This housing joins a robot's elbow joint to its forearm drive; from the elbow axis and the robot's middle plane, it takes on the upper arm's side a reducer (body Ø120 × 20, flange Ø145, sixteen M6 on Ø133, seat at 62 mm, the arm itself from 95 mm, its two stop lugs from 82 mm at 104 mm radius) and on the other a motor adapter (spigot Ø80, four M8 on Ø145, face at 33 mm). The forearm axis crosses at right angles 137 mm higher and carries, 138 mm ahead, a reducer (body Ø90, twelve M4 on Ø102) and a bearing housing (eight M5 on Ø138), 95 mm behind, a cap (three M5 on Ø144), and on the motor's side at 80 mm a bracket (four M5, 16 × 32 mm, centred 58 mm ahead and 131 mm up) whose 10 mm belt enters 103 mm ahead. It bears 412 N m at the elbow, also on a Ø16 stop pin 97 mm ahead and 37 mm up, takes in three cables through an M36 gland on the upper arm's side (30 mm behind, 164 mm up), lets four motor leads out through a Ø25 hole on the motor's side (64 mm behind, 116 mm up), and must be light; 200 a year.

Two bores cross at different heights, with belt, cables and grease inside. Milled from a block, most of the metal becomes chips. I sand cast it in A356 on its side round two cores, age it to T6 and machine the seats.

A tube of 164 mm diameter and 233 mm length follows the forearm axis, with 10 mm walls. Its front wall is 22 mm thick to hold the reducer's seat and two rings of blind threads. Flats on both sides take the bracket and the cable gland.

A round boss below holds the elbow reducer. It ends at 80 mm, 15 mm short of the arm. One of the arm's stop lugs sweeps over the tube's flat, also at 80 mm, with only 2 mm to spare. Two 12 mm walls close the room between reducer and motor. A 16 mm gusset ties boss and tube together.

The stop pin sits in a long post on the gusset, because the drive alone presses on it with 412 / 0.104 = 4 kN. A run into the stop at 134°/s strikes harder: the robot's 6 kg load, 0.77 m out, brings 10 J and the motor's rotor, geared 121 to 1, about 25 J, and over the 4 mm of the pin's buffer that adds about 35 / 4 = 9 kN, without the forearm's own mass. The pin, struck 17 mm outside the post, takes a lasting bend from about 8 kN, so it must be replaced after such a run; at about 14 kN it gives way. The post outlasts it: the pin's leverage puts 1.5 × 14 = 21 kN on its outer 40 mm, 27 mm thick and 22 mm from the boss, which gives 21 000 × 22 / (40 × 27² / 6) = 95 MPa, where A356-T6 yields at about 165 MPa. A window of 17 × 72 mm lets the belt in, and a 14 mm web inside carries the cables' junction block.

The part in build123d (millimetres):

```python
"""Elbow housing."""

import math
from collections import namedtuple
from build123d import *

SHOULDER_X, SHOULDER_Z = -170, 385
ARM_LENGTH = 630
ELBOW_RISE = 137
DRAFT_ANGLE = 1.2
DRAFT = math.tan(math.radians(DRAFT_ANGLE))
LEAD = 0.5  # lead-in chamfer of seats, spigots and shaft ends
DRILL_POINT = 140
SPOT = 1.5
PITCH = {3: 0.5, 4: 0.7, 5: 0.8, 6: 1, 8: 1.25, 10: 1.5, 12: 1.75, 36: 1.5}
CORE = {3: 2.5, 4: 3.3, 5: 4.2, 6: 5, 8: 6.8, 10: 8.5, 36: 34.5}
CLEAR = {3: 3.4, 4: 4.5, 5: 5.5, 6: 6.6, 8: 9, 10: 11, 12: 14}
TOOTHED_WASHER = (5.3, 10, 0.6)
NOTCH = (3, 4, 26)  # width, depth and run of a zero notch: at 0 a 3 mm blade drops into those on both sides of a joint
DRUM_R = 169
DRUM_TOP = 169
Motor = namedtuple("Motor", "frame body brake encoder pilot pcd screw shaft reach")
BIG = Motor(130, 96, 42, 32, 110, 145, 8, 22, 40)
BIG_FLANGE = 12
Cyclo = namedtuple("Cyclo", "od t pcd n screw body depth out face out_pcd out_screw")
RV20 = Cyclo(145, 16, 133, 16, 6, 120, 20, 102, 37, 80, 8)
INPUT_SEAL = (35, 52, 7)
J4_T = 9
J4_PCD = 102
J4_BODY = 90
SKIRT_Z = 172
BARREL_FAR = 92
J2_SEAT_Y = 56
GLAND_D = 36
HUB2_R = 104
ARM_NEAR = 95
STOP_R = 104
STOP_ANGLE = 159
TUBE_R, TUBE_FRONT, TUBE_BACK, TUBE_WALL = 82, -138, 95, 9
FLAT_Y, FLAT_HALF = 80, 52
BOSS_R, BOSS_NEAR, BOSS_FAR, J3_SEAT_Y = 82, -33, FLAT_Y, 62
ADAPTER_T = 12
ADAPTER_FLAT = 61
ADAPTER_PILOT = 80
GUSSET_HALF = 8
POST_FAR = 70
PIN_D = 16
GUSSET_BEVEL = 1  # the gusset's rims are cast broken
CAP_SCREW_R = 72
CAP_FLOOR = 10
LEAD_HOLE, ELBOW_GLAND = (64, 116, 25), (30, 164)
J3_PORT_ANGLE, J3_PORT_Y, WEB_T = 315, 42.5, 14
MOTOR4_X = -82
MOTOR4_Z = 131
ROLL_LENGTH = 56
ROLL_PCD = 138
HUB_FACE = 66
NECK_R = 74
NECK_LIP = HUB_FACE - ROLL_LENGTH - 1
NOSE_D = 57
NOSE_END = 33
Belt = namedtuple("Belt", "pitch width back land tooth groove flange")
HTD5 = Belt(5, 10, 1.17, 0.57, ((0.58, 1.94), (1.07, 1.6), (1.43, 0.97), (1.55, 0)), (2.16, 3.25, 3.05), 1.5)
J4_TEETH = 40
J4_MOTOR_TEETH = 32
J4_BELT_TEETH = 85
J4_BELT_Z = -35


def sin(a):
    return math.sin(math.radians(a))


def cos(a):
    return math.cos(math.radians(a))


def polar(r, a):
    return r * cos(a), r * sin(a)


def pitch_r(belt, teeth):
    return belt.pitch * teeth / (2 * math.pi)


def centres(belt, teeth, first, second):
    """The distance at which a belt of so many teeth lies taut on its pulleys."""
    free, step = belt.pitch * (teeth - (first + second) / 2), pitch_r(belt, first) - pitch_r(belt, second)
    return (free + math.sqrt(free ** 2 - 8 * step ** 2)) / 4


def facing(at, way):
    """A frame on a face, its z out of the metal."""
    return Location(Plane(at, x_dir=(0, 1, 0) if abs(way[0]) == 1 else (1, 0, 0), z_dir=way))


def ring(face, pcd, angles, start=0):
    angles = [start + 360 * k / angles for k in range(angles)] if isinstance(angles, int) else angles
    return [face * Pos(*polar(pcd / 2, a)) for a in angles]


def spots(face, points):
    return [face * Pos(*p) for p in points]


def corners(face, width, height):
    return spots(face, [(i * width / 2, j * height / 2) for i in (1, -1) for j in (1, -1)])


def below(places, depth):
    return [p * Pos(0, 0, -depth) for p in places]


def level(z):
    return Pos(0, 0, z)


def radial(face, r, angle):
    """A place on a face, its x pointing away from the middle."""
    return face * Rot(0, 0, angle) * Pos(r, 0)


def round_y(r, y, angle):
    """A frame on a barrel about y, its z out of the metal."""
    return Rot(0, -angle, 0) * facing((r, y, 0), REAR)


FLIP, NEAR, FAR, FRONT, REAR = Rot(180, 0, 0), (0, -1, 0), (0, 1, 0), (-1, 0, 0), (1, 0, 0)
J2_SEAT = facing((SHOULDER_X, J2_SEAT_Y, SHOULDER_Z), FAR)
ARM_FACE = facing((0, ARM_NEAR, 0), NEAR)
J3_SEAT = facing((0, J3_SEAT_Y, 0), FAR)
ADAPTER = facing((0, BOSS_NEAR - ADAPTER_T, 0), FAR)
J3_PORT = round_y(BOSS_R + 1, J3_PORT_Y, J3_PORT_ANGLE)
PIN_SEAT = facing((STOP_R * cos(STOP_ANGLE), -GUSSET_HALF, STOP_R * sin(STOP_ANGLE)), NEAR)
J4_SEAT = facing((TUBE_FRONT, 0, ELBOW_RISE), FRONT)
J4_SPAN = centres(HTD5, J4_BELT_TEETH, J4_TEETH, J4_MOTOR_TEETH)
J4_BELT_ANGLE = 180 - math.degrees(math.asin((ELBOW_RISE - MOTOR4_Z) / J4_SPAN))
MOTOR4_Y = J4_SPAN * cos(J4_BELT_ANGLE)
J4_MOTOR = facing((MOTOR4_X, MOTOR4_Y, MOTOR4_Z), FRONT)
CAP = facing((TUBE_BACK, 0, ELBOW_RISE), REAR)
ELBOW_EARTH = CAP * Pos(70.5, 0) * Rot(0, 0, 152)
JUNCTION_SEAT = facing((0, 0, ELBOW_GLAND[1]), REAR)
LEAD_PORT = facing((LEAD_HOLE[0], -FLAT_Y, LEAD_HOLE[1]), NEAR)
ELBOW_PORT = facing((ELBOW_GLAND[0], FLAT_Y, ELBOW_GLAND[1]), FAR)
TRUNNION = facing((0, 0, 0), FAR)
J1_MARK_R, J2_MARK_R, J3_MARK_R, J4_MARK_R, J6_MARK_R = DRUM_R - 5, HUB2_R - 2, BOSS_R - 2, NECK_R - 0.5, NOSE_D / 2 - 0.5
NOTCHES = {
    "Base": [radial(level(DRUM_TOP), J1_MARK_R, 0)],
    "Turret": [radial(level(SKIRT_Z) * FLIP, J1_MARK_R, 0), radial(J2_SEAT * level(BARREL_FAR - J2_SEAT_Y), J2_MARK_R, 180)],
    "Upper arm": [radial(ARM_FACE, J2_MARK_R, 90), radial(ARM_FACE * Pos(ARM_LENGTH, 0), J3_MARK_R, -90)],
    "Elbow housing": [radial(J3_SEAT * level(BOSS_FAR - J3_SEAT_Y), J3_MARK_R, 0)],
    "Roll housing": [radial(level(ROLL_LENGTH), J4_MARK_R, 0)],
    "Neck": [radial(level(-NECK_LIP) * FLIP, J4_MARK_R, 0)],
    "J6 reducer housing": [radial(level(NOSE_END), J6_MARK_R, 0)],
    "Tool flange": [radial(FLIP, J6_MARK_R, 0)],
}
Screws = namedtuple("Screws", "m length grip places")
EARTH_SCREW = Screws(5, 10, 1 + TOOTHED_WASHER[2], [level(1 + TOOTHED_WASHER[2])])
BIG_SCREWS = Screws(8, 25, BIG_FLANGE, ring(level(-BIG_FLANGE) * FLIP, BIG.pcd, 4, 45))
J3_MOTOR_SCREWS = BIG_SCREWS._replace(length=40, grip=BIG_FLANGE + ADAPTER_T)
JUNCTION_SCREWS = Screws(5, 16, 6, spots(level(6), [(-32, 0), (32, 0)]))
J3_SCREWS = Screws(6, 30, RV20.t, ring(level(RV20.t), RV20.pcd, RV20.n, 11.25))
CAP_SCREWS = Screws(5, 20, CAP_FLOOR - SPOT, ring(level(CAP_FLOOR - SPOT), 2 * CAP_SCREW_R, 3, 60))
J4_SCREWS = Screws(4, 20, J4_T, ring(level(J4_T), J4_PCD, 12))
ROLL_SCREWS = Screws(5, 30, 20, ring(level(20), ROLL_PCD, 8, 22.5))
PLATE4_ROOT = -MOTOR4_Y - FLAT_Y
PLATE4_SCREWS = Screws(5, 14, 4.5, corners(facing((PLATE4_ROOT - 4.5, 0, -24), FRONT), 32, 16))
Holes = namedtuple("Holes", "kind places d depth through sink", defaults=(False, None))


def holding(screws, frame=Pos(), through=0):
    """The tapped holes for a set of screws: blind, or through a wall so thick."""
    depth = through or math.ceil(screws.length - screws.grip + 1.5 * PITCH[screws.m])
    return Holes("tapped", [frame * p for p in below(screws.places, screws.grip)], screws.m, depth, bool(through))


def drilled_depth(h):
    """How deep the drill's full diameter goes in a blind hole."""
    return h.depth + {"tapped": 2 * PITCH.get(h.d, 1), "reamed": 1}.get(h.kind, 0)


def drill_size(h):
    return CORE[h.d] if h.kind == "tapped" else round(h.d - 0.2, 1) if h.kind == "reamed" else h.d


def revolved(points):
    with BuildPart() as solid:
        with BuildSketch(Plane.XZ):
            Polygon(*points, align=None)
        revolve(axis=Axis.Z)
    return solid.part


def cutter(h):
    """What one hole takes away."""
    r, core = h.d / 2, drill_size(h) / 2
    top = [(0, h.sink[1]), (h.sink[0] / 2, h.sink[1]), (h.sink[0] / 2, 0), (r, 0)] if h.sink else [(0, 0), (r + LEAD, 0), (r, -LEAD)] if h.kind == "bored" else [(0, 0), (r, 0)]
    if h.through or h.kind in ("bored", "milled"):
        return revolved([*top, (r, -h.depth), (0, -h.depth)])
    step = [(core, -h.depth), (core, -drilled_depth(h))] if core < r else []
    return revolved([*top, (r, -h.depth), *step, (0, -drilled_depth(h) - core / math.tan(math.radians(DRILL_POINT / 2)))])


def cut_holes(table):
    """Takes a table of holes out of the part that is being built."""
    for h in table.values():
        tool = cutter(h)
        add([p * tool for p in h.places], mode=Mode.SUBTRACT)


def lofted(outline, levels, frame=Pos()):
    """A solid through outline(inset) at each (z, inset) of a frame."""
    return Solid.make_loft([(frame * level(z) * outline(inset)).face().outer_wire() for z, inset in levels], ruled=True)


def rounded(points, radii):
    with BuildSketch() as sketch:
        Polygon(*points, align=None)
        for p, r in zip(points, radii if isinstance(radii, (list, tuple)) else [radii] * len(points)):
            if r:
                fillet(sketch.vertices().sort_by_distance((*p, 0))[0], r)
    return sketch.sketch


def rectangle(x0, x1, y0, y1, radii=0):
    return rounded([(x0, y0), (x1, y0), (x1, y1), (x0, y1)], radii)


def slot(a, b, r):
    with BuildSketch() as sketch:
        SlotCenterPoint(((a[0] + b[0]) / 2, (a[1] + b[1]) / 2), b, 2 * r)
    return sketch.sketch


def prism(sketch, z0, z1, frame=Pos()):
    return frame * level(z0) * Solid.extrude(sketch.face(), (0, 0, z1 - z0))


def rod(r, z0, z1, frame=Pos(), r1=None):
    return frame * level(z0) * (Solid.make_cylinder(r, z1 - z0) if r1 is None else Solid.make_cone(r, r1, z1 - z0))


def block(x0, x1, y0, y1, z0, z1):
    return Pos(x0, y0, z0) * Solid.make_box(x1 - x0, y1 - y0, z1 - z0)


def cut_notches(piece):
    width, depth, run = NOTCH
    add([prism(slot((0, 0), (run, 0), width / 2), -depth, 0, p) for p in NOTCHES[piece]], mode=Mode.SUBTRACT)


def shrunk(points, inset):
    """A polygon with all its sides moved in."""
    turn = math.copysign(1, sum(a[0] * b[1] - b[0] * a[1] for a, b in zip(points, points[1:] + points[:1])))
    out = []
    for a, p, b in zip(points[-1:] + points[:-1], points, points[1:] + points[:1]):
        n, m = (Vector(-(t[1] - s[1]), t[0] - s[0]).normalized() * turn for s, t in ((a, p), (p, b)))
        q = Vector(*p) + (n + m) * (inset / (1 + n.dot(m)))
        out.append((q.X, q.Y))
    return out[::int(turn)]


def tube_section(inset, flat_half, stock=0):
    """A round tube with a flat pad on each side."""
    y, drop = FLAT_Y - inset + stock, (FLAT_Y - inset) * DRAFT
    with BuildSketch() as sketch:
        Circle(TUBE_R - inset)
        add(rounded([(-y, -flat_half), (0, -flat_half - drop), (y, -flat_half), (y, flat_half), (0, flat_half + drop), (-y, flat_half)], 0))
        Rectangle(2 * y, 3 * TUBE_R, mode=Mode.INTERSECT)
    return sketch.sketch


AXIS4 = facing((0, 0, ELBOW_RISE), REAR)


def elbow_skin(stock=0):
    side = facing((0, 0, 0), NEAR)
    drawn = lambda *ys: [(-y, abs(y) * DRAFT) for y in ys]
    with BuildPart() as skin:
        add(prism(tube_section(0, FLAT_HALF, stock), TUBE_FRONT - stock, TUBE_BACK + stock, AXIS4))
        add(rod(BOSS_R + 1.5, 0, BOSS_FAR + stock, TRUNNION, r1=BOSS_R + 1.5 - (BOSS_FAR + stock) * DRAFT))
        add(lofted(lambda i: rectangle(i - 46, 46 - i, 60, ELBOW_RISE - 40), drawn(BOSS_FAR + stock, 0), side))
        add(rod(BOSS_R + 1.5, 0, -BOSS_NEAR, side, r1=BOSS_R + 1.5 + BOSS_NEAR * DRAFT))
        if stock:
            add(rod(BOSS_R + 0.5, -BOSS_NEAR - 1, stock - BOSS_NEAR, side, r1=BOSS_R) & block(-90, 90, -90, 90, -90, ADAPTER_FLAT + 0.5))
        gusset = [(TUBE_FRONT + 4, 64), (-66, -30), (60, -30), (TUBE_BACK - 8, 64)]
        flanks = drawn(GUSSET_HALF - GUSSET_BEVEL, 0, GUSSET_BEVEL - GUSSET_HALF)
        add(lofted(lambda i: rounded(shrunk(gusset, i), 0), [(-GUSSET_HALF, GUSSET_BEVEL), *flanks, (GUSSET_HALF, GUSSET_BEVEL)], side))
        add(lofted(lambda i: slot((BOSS_R - 20, 0), (STOP_R, 0), 15 - i), drawn(POST_FAR, 0, -GUSSET_HALF - SPOT), side * Rot(0, 0, STOP_ANGLE)))
    return skin.part


def belt_slot(inset):
    x = TUBE_FRONT - J4_BELT_Z
    return rectangle(x - 9 + inset, x + 8 - inset, MOTOR4_Z - 34 + inset, MOTOR4_Z + 38 - inset, 5 - inset)


def elbow_room(stock=0):
    """Belt room, cable room and the room round J3's input gear"""
    wall_y = J3_SEAT_Y - RV20.depth - 4
    with BuildPart() as tube:
        add(prism(tube_section(TUBE_WALL + 1, FLAT_HALF - 14), TUBE_FRONT + 22, TUBE_BACK - 14, AXIS4))
        add(prism(rectangle(-45, TUBE_R, ELBOW_GLAND[1] - ELBOW_RISE - 10, TUBE_R, 6), -WEB_T, 0, AXIS4), mode=Mode.SUBTRACT)  # web for the junction block; it runs on to the far wall, which feeds it
    with BuildPart() as well:
        add(rod(60, BOSS_NEAR + 12, wall_y - 12, TRUNNION))
        fillet(well.edges().filter_by(GeomType.CIRCLE), 5)
        add(block(-90, 90, -90, 90, 52, 90), mode=Mode.SUBTRACT)
    with BuildPart() as room:
        add([tube.part, well.part])
        add(rod(TUBE_R - 19, TUBE_BACK - 16, TUBE_BACK + stock + 1, AXIS4))
        add(prism(belt_slot(0), 40, FLAT_Y + stock + 1, facing((0, 0, 0), NEAR)))
    return room.part


J3_WALL = J3_SEAT * level(-RV20.depth - 4)
ELBOW_HOLES = {
    "flange room": Holes("bored", [J3_SEAT * level(BOSS_FAR - J3_SEAT_Y)], RV20.od + 1, BOSS_FAR - J3_SEAT_Y),
    "case seat": Holes("bored", [J3_SEAT], RV20.body, RV20.depth + 4),
    "seal seat": Holes("bored", [J3_WALL], INPUT_SEAL[1], INPUT_SEAL[2]),
    "input way": Holes("milled", [J3_WALL * level(-INPUT_SEAL[2])], 44, 12 - INPUT_SEAL[2], True),
    "case threads": holding(J3_SCREWS, J3_SEAT),
    "gland thread": Holes("tapped", [ELBOW_PORT], GLAND_D, 24, True),
    "grease port": Holes("tapped", [J3_PORT], 8, BOSS_R + 2 - RV20.body / 2, True),
    "adapter seat": Holes("bored", [ADAPTER * level(ADAPTER_T) * FLIP], ADAPTER_PILOT, 12, True),
    "motor threads": holding(J3_MOTOR_SCREWS, ADAPTER),
    "pin hole": Holes("reamed", [PIN_SEAT], PIN_D, GUSSET_HALF + POST_FAR, True, (25, SPOT)),
    "lead hole": Holes("milled", [LEAD_PORT], LEAD_HOLE[2], 16, True),
    "plate threads": holding(PLATE4_SCREWS, J4_MOTOR, TUBE_WALL + 1),
    "J4 seat": Holes("bored", [J4_SEAT], J4_BODY, 22, True),
    "J4 threads": holding(J4_SCREWS, J4_SEAT),
    "housing threads": holding(ROLL_SCREWS, J4_SEAT),
    "cap threads": holding(CAP_SCREWS, CAP),
    "earth thread": holding(EARTH_SCREW, ELBOW_EARTH),
    "junction threads": holding(JUNCTION_SCREWS, JUNCTION_SEAT, WEB_T),
    "side tooling holes": Holes("drilled", [facing((x, FLAT_Y, z), FAR) for x, z in (LEAD_HOLE[:2], *[(TUBE_FRONT - J4_BELT_Z, MOTOR4_Z + s * 26) for s in (1, -1)])], CLEAR[6], TUBE_WALL + 1, True),
    "web tooling holes": Holes("drilled", ring(AXIS4, 68, (45, 90, 135)), CLEAR[6], WEB_T, True),
}

with BuildPart() as elbow:
    add(elbow_skin())
    add(elbow_room(), mode=Mode.SUBTRACT)
    cut_holes(ELBOW_HOLES)
    cut_notches("Elbow housing")

result = elbow.part
```
